Core of a 10 mm keyless drill chuck, carrying torque from spindle to jaws. Heights run forward from the spindle's shoulder.

- Spindle: 3/8-24 UNF, 14 mm long; M6 x 22 screw from the front, head 9.3 mm.
- Three round jaws, 5.95 mm, at 120°, leaning 16°; axes meet at 61.2. They need close guidance.
- Thrust washer: bore 28.7, back at 23.7; 4.35 kN rearward near radius 15.
- One-piece nut, smallest bore 19.8, passes over the front and meets the jaws from 27.6 to 32.2.
- Retainer: bore 19.6, 45° shoulder from 44.2 down to bore 18.9.
- Snap ring: 1 mm thick, bore 17.9, back at 48; 2.5 kN forward.
- Rear sleeve: bore 15.96; six half-round 3 mm keys on a 16 mm circle, up to 7; catches reach in to 15.2 diameter from 15 to 16.4; 8 N m.
- Standard spanner ahead of 50.
- Damp, dust. 200,000 a year.

The body needs accurate slanted bores and a tough thread, at a volume where heat treatment after machining would cost a second finishing round. I turn it from 42CrMo4 bar bought at 30 HRC and nickel plate it against damp.

The jaw bores are reamed to 6 mm, 0.05 mm over the jaws. The flange's back is a cone square to them, so the drill does not wander. The flange is 32.5 mm across and supports the washer under its load.

Ahead of the washer the body drops to 19.55 mm, which lets the nut pass and gives the retainer a slip fit. The jaws stand exposed there for the nut. A 17.2 mm neck, from 36.5 to 40, gives the bores a blunt edge where they come out.

The ring's groove is 18 mm across and 1.1 mm wide. A waist of 15.1 mm takes the catches. The nose ends at 55 with a 16.9 mm hexagon for a 17 mm spanner.

The part in FreeCAD (millimetres):

```python
"""Body."""

from math import radians, tan
import FreeCAD as App
import Part
from FreeCAD import Vector

LEAN = 16
APEX_Z = 61.2  # where the three jaws' axes meet
JAW_ANGLES = (0, 120, 240)
JAW_BORE, JAW_BORE_L = 6, 46
SLOPE = tan(radians(LEAN))
WASHER_Z = 23.7
WASHER_BORE = 28.7
RETAINER_BORE = 19.6
LENGTH = 55
NOSE_D, FACE_D, NOSE_CHAMFER = 18.8, 16.2, 1.5
HEX_AF, HEX_Z, HEX_FILLET = 16.9, 50.2, 1  # for a 17 mm spanner
TOOL_BORE, MOUTH = 10.5, 0.4
TOOL_BORE_Z = 32.6
MOUNT_D = 9.525
MOUNT_L = 18
RELIEF_D, RELIEF_L = 9.8, 1.2  # clears the run-out of the spindle's thread
TAP_DRILL, TAP_DRILL_L = 8.5, 20
PASSAGE_D, SCREW_SEAT_D, SCREW_SEAT_Z = 6.4, 9.5, 25  # for the drill's left-hand chuck screw, M5 or M6 x 22 with a head up to 9.3 across
SHANK_D = 16  # seat of the rear sleeve
SPLINES, SPLINE_D, SPLINE_L = 6, 3, 7  # half-round keyways, which take the hand's torque from the rear sleeve
WAIST_D, WAIST_Z = 15.1, 14.9  # the rear sleeve's catches drop in here
FLANGE_D, FLANGE_Z = 32.5, 17.3  # its back is a cone, square to the jaw bores
FLANGE_RIM_Z = FLANGE_Z + (FLANGE_D - SHANK_D) / 2 * SLOPE
SPIGOT_D, SPIGOT_TOP = WASHER_BORE - 0.06, 25.3  # slip fit
SEAT_D, SEAT_TOP = RETAINER_BORE - 0.05, 44.2  # slip fit; it ends in the retainer's 45 degree shoulder
NECK_D, NECK_Z, NECK_L = 17.2, 36.5, 3.5  # gives the jaw bores a blunt edge where they come out
EDGE = 0.3
RING_Z = 48
RING_T = 1
GROOVE_D, GROOVE_W = 18, RING_T + 0.1

ORIGIN, Y_AXIS, Z_AXIS = Vector(0, 0, 0), Vector(0, 1, 0), Vector(0, 0, 1)


def body_rear_outline():
    r = SHANK_D / 2
    return [(r - 0.5, 0), (r, 0.5), (r, FLANGE_Z), (FLANGE_D / 2, FLANGE_RIM_Z)]


def body_front_outline():
    flange, spigot, seat, nose = FLANGE_D / 2, SPIGOT_D / 2, SEAT_D / 2, NOSE_D / 2
    return [(flange, WASHER_Z - EDGE), (flange - EDGE, WASHER_Z), (spigot, WASHER_Z), (spigot, SPIGOT_TOP - EDGE), (spigot - EDGE / 2, SPIGOT_TOP),
            (seat, SPIGOT_TOP), (seat, SEAT_TOP), (nose, SEAT_TOP + seat - nose), (nose, LENGTH - NOSE_CHAMFER), (FACE_D / 2, LENGTH)]


point = tan(radians(31))  # a drill's point
bore, seat, passage, core, mount, relief = (d / 2 for d in (TOOL_BORE, SCREW_SEAT_D, PASSAGE_D, TAP_DRILL, MOUNT_D, RELIEF_D))
inside = [(bore + MOUTH, LENGTH), (bore, LENGTH - MOUTH), (bore, TOOL_BORE_Z), (seat, TOOL_BORE_Z - (bore - seat) * point),
          (seat, SCREW_SEAT_Z), (passage, SCREW_SEAT_Z - (seat - passage) * point),
          (passage, TAP_DRILL_L + (core - passage) * point), (core, TAP_DRILL_L), (core, MOUNT_L), (mount, MOUNT_L),
          (mount, RELIEF_L + (relief - mount) * point), (relief, RELIEF_L), (relief, EDGE), (relief + EDGE, 0)]
outline = [Vector(r, 0, z) for r, z in body_rear_outline() + body_front_outline() + inside]
body = Part.Face(Part.makePolygon(outline + outline[:1])).revolve(ORIGIN, Z_AXIS, 360)
for d, z, width in ((GROOVE_D, RING_Z, GROOVE_W), (NECK_D, NECK_Z, NECK_L), (WAIST_D, WAIST_Z, FLANGE_Z - WAIST_Z)):
    base = Vector(0, 0, z)
    body = body.cut(Part.makeCylinder(d / 2 + 2, width, base).cut(Part.makeCylinder(d / 2, width, base)))

flat_w = 2 * NOSE_D / 3
flat = Part.makeBox(4, flat_w, 8, Vector(HEX_AF / 2, -flat_w / 2, HEX_Z))
flat = flat.makeFillet(HEX_FILLET, [e for e in flat.Edges if abs(e.tangentAt(e.FirstParameter).y) > 0.9])
for angle in range(0, 360, 60):
    body = body.cut(flat.rotated(ORIGIN, Z_AXIS, angle))

spline = Part.makeCylinder(SPLINE_D / 2, SPLINE_L, Vector(SHANK_D / 2, 0, 0))
for i in range(SPLINES):
    body = body.cut(spline.rotated(ORIGIN, Z_AXIS, i * 360 / SPLINES))

jaw_bore = Part.makeCylinder(JAW_BORE / 2, JAW_BORE_L, Vector(0, 0, -JAW_BORE_L))
jaw_bore = jaw_bore.rotated(ORIGIN, Y_AXIS, -LEAN).translated(Vector(0, 0, APEX_Z))
for angle in JAW_ANGLES:
    body = body.cut(jaw_bore.rotated(ORIGIN, Z_AXIS, angle))

result = body.removeSplitter()
Part.show(result)
```
